This part closes the underside of a welded hollow frame that hangs just above the floor of a public hall. It lies between two 2.28 mm side plates, 138.4 mm apart, and flush with their edges. Seen from the side, the contour falls at 20 degrees for 690 mm to a low corner of 60 mm radius, climbs at 32 degrees for 489 mm to a corner of 40 mm radius, and ends 90 mm up the back, which is 5 degrees off upright. Two upright lamp barrels of 50 mm diameter pass through the falling part, 198 mm ahead of the low corner and 37 mm either side of the middle. The skin stiffens the frame and carries no local load. Sixteen are made a year.

One strip can follow the whole contour, so there are seams only at its ends. It is 1.9 mm S235, laser-cut flat and then rolled at two corners.

Seven slots, 9 mm wide at 19 mm pitch, run through each bend and a little past it. They leave 75 of the 138 mm to be rolled, which roughly halves the force.

Six pairs of 20 mm tabs reach through the side plates to their outer faces. They set the strip's place for welding and are dressed flush.

The lamps stand upright in a sloping sheet, so a round barrel needs a long hole: 50 / cos 20° = 53 mm. The openings are 57 mm along the slope and 51.5 mm across, with 22.5 mm of sheet between them. All slot edges are broken by 0.3 mm, because hands can reach them.

CAD program (CadQuery, mm):

```python
"""Keel skin: one length of the skin round the frame, which is called the loop here.

x = 0 is the middle and z = 0 the height of the low corner, which lies at y = 315; +y is toward the back.
Corners are where the straight lines meet, before rounding.
"""

import math
import cadquery as cq

SKIN = 1.9
SIDE = 2.28
EDGE_BREAK = 0.3  # on the open edges of what is too large or too thin to tumble, dressed by hand before the coat
LOOP_W = 143
LOOP_H = 1520
SKIN_W = LOOP_W - 2 * SIDE
OUTER = [(-15, LOOP_H, 0), (-701, 1132, 80), (-905, 710, 80), (-905, 450, 40), (315, 0, 60), (730, 258, 40), (640, 1320, 150), (480, LOOP_H, 30)]
OUTER_SEAMS = [(0, 0), (3, 610), (5, 90), (7, 297)]
OUTER_COMBS = [(1, 38, 42), (2, 32, 44), (3, 66, 596), (4, 40, 40), (5, 36, 36), (6, 70, 70)]
COMB_SLOTS, COMB_PITCH, COMB_W = 7, 19, 9
TAB_L = 20
OUTER_TABS = {0: (50, 360, 700), 1: (70, 390), 2: (110,), 3: (100, 660, 1000, 1220), 4: (80, 410), 5: (55, 200, 550, 960), 6: (100, 205), 7: (60, 270)}
LAMP_Y = 117
LAMP_X = 37
LAMP_D = 50
Z = cq.Vector(0, 0, 1)


def rounded(points):
    """A sketch through corners (u, v, radius)."""
    sketch = cq.Sketch().polygon([p[:2] for p in [*points, points[0]]])
    for u, v, radius in points:
        if radius:
            sketch = sketch.reset().vertices(cq.selectors.NearestToPointSelector((u, v, 0))).fillet(radius)
    return sketch.reset()


def band(points, near, far):
    """The section of a folded sheet: what lies from near to far on the left of a line through corners (u, v, radius)."""
    ways = [(cq.Vector(*b[:2]) - cq.Vector(*a[:2])).normalized() for a, b in zip(points, points[1:])]
    lines = [[], []]
    for p, a, b in zip(points, [ways[0], *ways], [*ways, ways[-1]]):
        mitre, turn = Z.cross(a + b) * (1 / (1 + a.dot(b))), math.copysign(1, a.cross(b).z)
        for line, depth in zip(lines, (near, far)):
            line.append((p[0] + mitre.x * depth, p[1] + mitre.y * depth, p[2] and p[2] - turn * depth))
    return rounded(lines[0] + lines[1][::-1])


def along(outline, edge, distance):
    """The point so far along an edge of one of the loop's outlines; a negative distance counts back from its end."""
    a, b = (cq.Vector(*outline[(edge + k) % len(outline)][:2]) for k in (0, 1))
    p = (a if distance >= 0 else b) + (b - a).normalized() * distance
    return p.x, p.y, 0


def on_skin(outline, edge, distance):
    """A place on the loop's skin: z points out of it, y back along the edge."""
    (y0, z0, _), (y1, z1, _) = along(outline, edge, distance), along(outline, edge, distance + 1)
    return cq.Plane(origin=(0, y0, z0), xDir=(1, 0, 0), normal=(0, z1 - z0, y0 - y1))


def skin_at_y(outline, edge, y):
    """Where an upright line passes through the skin."""
    (y0, z0, _), (y1, z1, _) = outline[edge:edge + 2]
    return on_skin(outline, edge, (y - y0) * math.hypot(y1 - y0, z1 - z0) / (y1 - y0))


start, end = OUTER_SEAMS[1:3]
bends = range(start[0] + 1, end[0] + 1)
section = band([along(OUTER, *start), *(OUTER[k] for k in bends), along(OUTER, *end)], 0, SKIN)
part = cq.Workplane("YZ", origin=(-SKIN_W / 2, 0, 0)).placeSketch(section).extrude(SKIN_W)

for edge, distances in OUTER_TABS.items():
    for distance in distances:
        if start < (edge, distance) < end:
            part = part.union(cq.Workplane(on_skin(OUTER, edge, distance)).rect(LOOP_W, TAB_L).extrude(-SKIN))

for corner, before, after in OUTER_COMBS:
    if corner in bends:
        slot = band([along(OUTER, corner - 1, -before), OUTER[corner], along(OUTER, corner, after)], -1, SKIN + 1)
        for k in range(COMB_SLOTS):
            x = (k - COMB_SLOTS // 2) * COMB_PITCH
            part = part.cut(cq.Workplane("YZ", origin=(x - COMB_W / 2, 0, 0)).placeSketch(slot).extrude(COMB_W))

lamps = (
    cq.Workplane(skin_at_y(OUTER, 3, LAMP_Y))
    .workplane(offset=-10)
    .pushPoints([(-LAMP_X, 0), (LAMP_X, 0)])
    .slot2D(LAMP_D + 7, LAMP_D + 1.5, 90)
    .extrude(20)
)
part = part.cut(lamps)

# the tabs' ends, in line with the sides' edges, and the rims of the combs and lamp holes
slot_ends = part.edges("|X").filter(lambda e: abs(e.Length() - COMB_W) < 0.01)
rims = part.edges("not |X").filter(
    lambda e: e.Length() > 2 * SKIN and abs(abs(e.Center().x) - SKIN_W / 2) > 0.1
)
result = part.newObject(slot_ends.vals() + rims.vals()).chamfer(EDGE_BREAK)
```
